- Hinge pin between the two segments of a gripper finger.
- The outer segment's root is 16 mm wide and turns between two ears of the inner segment. The ears are 16.5 mm apart inside and 22 mm over their outer faces. All bores are 4.0 mm, in printed plastic.
- Motion: 0 to 99 degrees, slowly, about once a minute.
- Load: up to 200 N across the pin.
- The finger is 30 mm wide just before and beyond the joint, and the pin mustn't stand out beyond those sides.
- Students take the joint apart with hand tools, from either side.
- Dry room, no lubrication planned; 150 a year.

Both segments are plastic, so a smooth metal pin in plain bores is enough at this speed. It is turned from 303 stainless, which machines freely and needs no plating indoors. At 3.97 mm it has 0.03 mm of play in the 4 mm bores.

Each ear carries 100 N, about 5.6 mm from the middle of its half of the root. The bending stress is 100 x 5.6 / 6.1 = 92 MPa, well within the steel's yield.

A retaining ring at each end lets the pin out either way, without pressing or glue. The grooves are 3.8 mm in diameter and 0.5 mm wide, to DIN 471, with 22.5 mm between them. That gives the 22 mm ears half a millimetre of end play.

At 26 mm long, the pin keeps 1.25 mm of metal outside each groove and ends 2 mm inside the finger's sides. Chamfers of 0.3 mm lead it through the bores.

CAD program (CadQuery, mm):

```python
"""Middle shaft."""

import cadquery as cq

BEARING_BORE = 6
LUG_OUT = 11
ARM_OUT = 14.3
PIN_BORE = 4
SIDE_PLAY = 0.25
FINGER_W = 30
EDGE_R = 4
EAR_W = FINGER_W - 2 * EDGE_R
FORK_W = 12.2
LINK_T = 4
SLOT_W = LINK_T + 2 * SIDE_PLAY
PLATE_T = 2
CRANK_T = SLOT_W + 2 * PLATE_T
RING_4, RING_6 = (3.8, 0.5, 0.4, 0.9, 1.5), (5.7, 0.8, 0.7, 1.2, 1.8)
PIN_D, WHEEL_SHAFT_D, END_PLAY = PIN_BORE - 0.03, BEARING_BORE - 0.01, 0.5
SHAFTS = {  # diameter, length, width between the rings, ring
    "Wheel shaft": (WHEEL_SHAFT_D, 26, 2 * LUG_OUT + END_PLAY, RING_6),
    "Knuckle shaft": (PIN_D, 31.5, 2 * ARM_OUT + END_PLAY, RING_4),
    "Middle shaft": (PIN_D, 26, EAR_W + END_PLAY, RING_4),
    "Crank pin": (PIN_D, 12, CRANK_T + END_PLAY, RING_4),
    "Tip pin": (PIN_D, 15.5, FORK_W + END_PLAY, RING_4),
}
SHAFT_CHAMFER = 0.3
name = "Middle shaft"

d, length, grip, (groove_d, groove_w, *_) = SHAFTS[name]
pin = (
    cq.Workplane("XY")
    .circle(d / 2)
    .extrude(length / 2, both=True)
    .edges("%CIRCLE")
    .chamfer(SHAFT_CHAMFER)
)
grooves = (
    cq.Workplane("XZ")
    .pushPoints([((groove_d + d) / 2, side * (grip + groove_w) / 2) for side in (-1, 1)])
    .rect(d, groove_w)
    .revolve(360, (0, 0, 0), (0, 1, 0))
)

result = pin.cut(grooves)
```
